This is the lid of a plug-in network module, and it also takes heat from the main chip. Sizes in mm: x from the centreline, y into the host from its stop, z up.
- Closes a tray 12.2 wide at z 9.9. Top face at z 10.8.
- The tray's tall front part has a roof whose underside is at z 10.0, ending at y -0.35.
- One M1.6 x 5 screw from below at y 34.7, seated at z 3.65, clamps a board whose top is at z 5.5.
- Chip 6 x 6, top at z 6.4, centred at x 1.2, y 19.5, with a 1.0 pad to be squeezed to 0.8.
- A 0.3 spring strip lies underneath. Its fingers work between y 3.7 and 10.2: two upwards, 1.9 wide at x ±2.45, and one through each open-topped tray wall, below z 7.4. Holes at x ±2.6, y 14.1.
- The side openings weaken the tray, so the lid must tie it together lengthwise. Behind the front roof each wall is notched down to z 9.3 as far as y 1.6, then slopes up to z 9.9 at y 2.05, for a key. Inside the walls two board guides run from y 33 to 36.1, for a bulkhead to bear on their rear ends.
- The long seams must conduct. A label goes on top.
- 200,000 a year.

Heat, screening and a threaded boss all in one lid point to a zinc die casting with a straight pull, plated with copper and nickel. The roof is 0.9 mm thick, and 0.7 under the label's recess.

Two tongues reach under the front roof with 0.1 mm of play, so the lid hooks in at a tilt and one screw holds the rear. The screw's tip reaches z 8.65, which gives about 3 mm of thread in the boss. The drilled hole ends at z 9.7 and doesn't break through the top.

A pedestal, 6.6 mm square at its root, comes down to z 7.2, which leaves the pad its 0.8 mm. Six tapered ribs start clear of the tray's walls and end about 0.03 mm tight, bonding the seams. Two studs are staked over the spring strip. Beside the windows, tabs reach down to z 7.4 to close the tray's side openings above the side fingers.

The part in CadQuery (millimetres):

```python
"""Cover."""

from math import radians, tan
import cadquery as cq

GAP = 0.05
PLAY = 0.15
DRAFT = 0.5
FRONT, REAR, HEIGHT = -21.5, 47.5, 13.35
BELLY, BODY_H = 2.25, 8.55
NOSE_W, BODY_W, WAIST = 13.8, 13.6, (11.6, 14)  # widths at z = 0, before draft
NOSE_BACK = -3.1
TOP_LEAD = (4, 1.4)  # rear chamfer: length, depth
EDGE_R = 0.25
OPEN_Y = REAR - 10.4  # SFP: open underneath from here on, 11.9 wide or more
WALL = 0.8
TRAY_W = 12.2
INSIDE_R = 0.3
LEDGE_X = 5.15
GUIDE_Y = 33
SEAM, COVER_Y, HEEL_Z = 9.9, (-0.3, 46.9), 8.5
WINDOW_Y, SIDE_WINDOW_Z, TOP_WINDOW_W, SLANT = (3.7, 10.2), (5.3, 7.4), 2.4, 0.9
LABEL_W, LABEL_Y, LABEL_DEPTH = 11.1, (11.3, 41), 0.2
TONGUE_X, TONGUE_Y, RIB_T, PEDESTAL_W = (4.1, 5.7), (-1, 1.2), 0.65, 6.6
KEY_Y, KEY_Z, BULKHEAD_T, BULKHEAD_DRAFT = (1.6, 2.05), 9.3, 1, 2  # keys and bulkhead tie the base together over its windows
CRUSH_X, CRUSH_Y, CRUSH_R = 5.75, (18, 24.5, 31), (0.3, 0.38)  # tapered ribs that bond the seams
FINGER_T = 0.3
FINGER_X = 2.45
BAND_Y = 10.3
BAND_L = 5.5
SLOT_L = 1.7
ROOT_SLOPE = 8  # the top fingers climb from their roots, to flex clear of the parts on the board
STUD_X, STUD_Y, STUD_D, STUD_HEAD = 2.6, 14.1, 1.4, (2.1, 0.25)  # the staked head
BOARD_Z = BELLY + 2.25
BOARD_T = 1
PHY_AT = (1.2, 19.5)
PHY_W = 6
PHY_H = 0.9
PAD_R = 0.5
PAD_FITTED = 0.8
SCREW_Y = 34.7
BOSS_D = 3.2
TAP_DEPTH = 3.7
DRILL_DEPTH = 4.2
SCREW_D = 1.6
SCREW_PITCH = 0.35
TOP = BELLY + BODY_H
BOARD_TOP = BOARD_Z + BOARD_T
ROOT_Y = BAND_Y + SLOT_L
RELIEF_Z = SEAM + (ROOT_Y - WINDOW_Y[1]) * tan(radians(ROOT_SLOPE))


def both(half):
    """An outline from its right half."""
    return half + [(-x, y) for x, y in reversed(half)]


def sides(x0, x1):
    """A span in x, and its mirror image."""
    return [(x0, x1), (-x1, -x0)]


def block(x, y, z):
    """A box over three spans."""
    return (cq.Workplane("XY")
            .box(x[1] - x[0], y[1] - y[0], z[1] - z[0], centered=False)
            .translate((x[0], y[0], z[0])))


def across(outline, x):
    """A side view, extruded over a span in x."""
    return cq.Workplane("YZ", origin=(x[0], 0, 0)).polyline(outline).close().extrude(x[1] - x[0])


def cover_side():
    """The cover's side view, down to its seam with the base: key, tab over the window, heel."""
    (y0, y1), (w0, w1), tab_z = COVER_Y, WINDOW_Y, SIDE_WINDOW_Z[1]
    return [(y0, TOP + GAP), (y0, KEY_Z), (KEY_Y[0], KEY_Z), (KEY_Y[1], SEAM), (w0 - SLANT, SEAM), (w0, tab_z),
            (w1, tab_z), (w1 + SLANT, SEAM), (REAR - TOP_LEAD[0], SEAM), (y1, HEEL_Z), (y1, TOP + GAP)]


def shell():
    """The outside that base and cover share."""
    side = NOSE_W / 2
    # The nose's taper runs on into the body, so that the two meet at the waist
    nose = both([(side, FRONT), (side, WAIST[0]), (BODY_W - side, 2 * WAIST[1] - WAIST[0])])
    rear = both([(BODY_W / 2, WAIST[0]), (BODY_W / 2, REAR)])
    view = [(NOSE_BACK, BELLY), (REAR, BELLY), (REAR, TOP - TOP_LEAD[1]), (REAR - TOP_LEAD[0], TOP), (NOSE_BACK, TOP)]
    return (
        cq.Workplane("XY").polyline(nose).close().extrude(HEIGHT, taper=DRAFT)
        .union(cq.Workplane("XY").polyline(rear).close().extrude(HEIGHT, taper=DRAFT))
        .intersect(across(view, (-NOSE_W, NOSE_W)))
        .faces(">Z").edges().filter(lambda e: abs(e.Center().x) > TRAY_W / 2)
        .fillet(EDGE_R)
    )


inside, core_d = TRAY_W / 2 - PLAY, SCREW_D - SCREW_PITCH

cover = (
    shell()
    .intersect(across(cover_side(), (-NOSE_W, NOSE_W)))
    .cut(block((-TRAY_W / 2, TRAY_W / 2), (COVER_Y[0], WAIST[1]), (0, SEAM)))
)

# Label recess, and windows for the top fingers
cover = cover.cut(
    cq.Workplane("XY", origin=(0, sum(LABEL_Y) / 2, TOP))
    .rect(LABEL_W, LABEL_Y[1] - LABEL_Y[0])
    .extrude(-LABEL_DEPTH)
    .edges("|Z").fillet(2 * EDGE_R)
)
for x in sides(FINGER_X - TOP_WINDOW_W / 2, FINGER_X + TOP_WINDOW_W / 2):
    cover = cover.cut(block(x, WINDOW_Y, (SEAM, TOP)))
    cover = cover.cut(across([(WINDOW_Y[1], SEAM), (ROOT_Y, SEAM), (WINDOW_Y[1], RELIEF_Z)], x))  # relief over the finger's root

# Pedestal that takes the PHY's heat
pedestal = (
    cq.Workplane("XY", origin=(PHY_AT[0], PHY_AT[1], SEAM))
    .placeSketch(cq.Sketch().rect(PEDESTAL_W, PEDESTAL_W).vertices().fillet(PAD_R))
    .extrude(BOARD_TOP + PHY_H + PAD_FITTED - SEAM, taper=3)
)
cover = (
    cover.union(pedestal)
    .edges(cq.selectors.BoxSelector((-LEDGE_X, PHY_AT[1] - PHY_W, SEAM - GAP),
                                    (LEDGE_X, PHY_AT[1] + PHY_W, SEAM + GAP)))
    .fillet(INSIDE_R)
)

# Tongues that hook under the nose's roof with play, and ribs that lap the seams and wedge against the walls
for x in sides(*TONGUE_X):
    cover = cover.union(block(x, TONGUE_Y, (SEAM - RIB_T, SEAM)))
for x in sides(inside - RIB_T, inside):
    cover = cover.union(block(x, (BAND_Y + BAND_L + INSIDE_R, GUIDE_Y - PLAY), (SEAM - WALL, SEAM)))
for y in CRUSH_Y:
    for s in (-1, 1):
        rib = cq.Solid.makeCone(*CRUSH_R, WALL, pnt=cq.Vector(s * CRUSH_X, y, SEAM - WALL))
        cover = cover.union(cq.Workplane(obj=rib))

# Bulkhead, the EMI spring's studs, and the screw boss
cover = cover.union(
    cq.Workplane("XY", origin=(0, OPEN_Y - BULKHEAD_T / 2, SEAM))
    .rect(2 * (TRAY_W / 2 - GAP), BULKHEAD_T)
    .extrude(BOARD_TOP + PLAY - SEAM, taper=BULKHEAD_DRAFT)
)
studs = [(-STUD_X, STUD_Y), (STUD_X, STUD_Y)]
cover = cover.union(
    cq.Workplane("XY", origin=(0, 0, SEAM)).pushPoints(studs).circle(STUD_D / 2 + GAP).extrude(-FINGER_T)
)
cover = cover.union(
    cq.Workplane("XY", origin=(0, 0, SEAM - FINGER_T)).pushPoints(studs).circle(STUD_HEAD[0] / 2).extrude(-STUD_HEAD[1])
)
boss = cq.Solid.makeCone(BOSS_D / 2, BOSS_D / 2 + PLAY, SEAM - BOARD_TOP, pnt=cq.Vector(0, SCREW_Y, BOARD_TOP))
screw = cq.Workplane("XY", origin=(0, SCREW_Y, BOARD_TOP))
cover = (
    cover.union(cq.Workplane(obj=boss))
    .cut(screw.circle(core_d / 2).extrude(DRILL_DEPTH))
    .cut(screw.circle(SCREW_D / 2).extrude(TAP_DEPTH))
)

result = cover
```
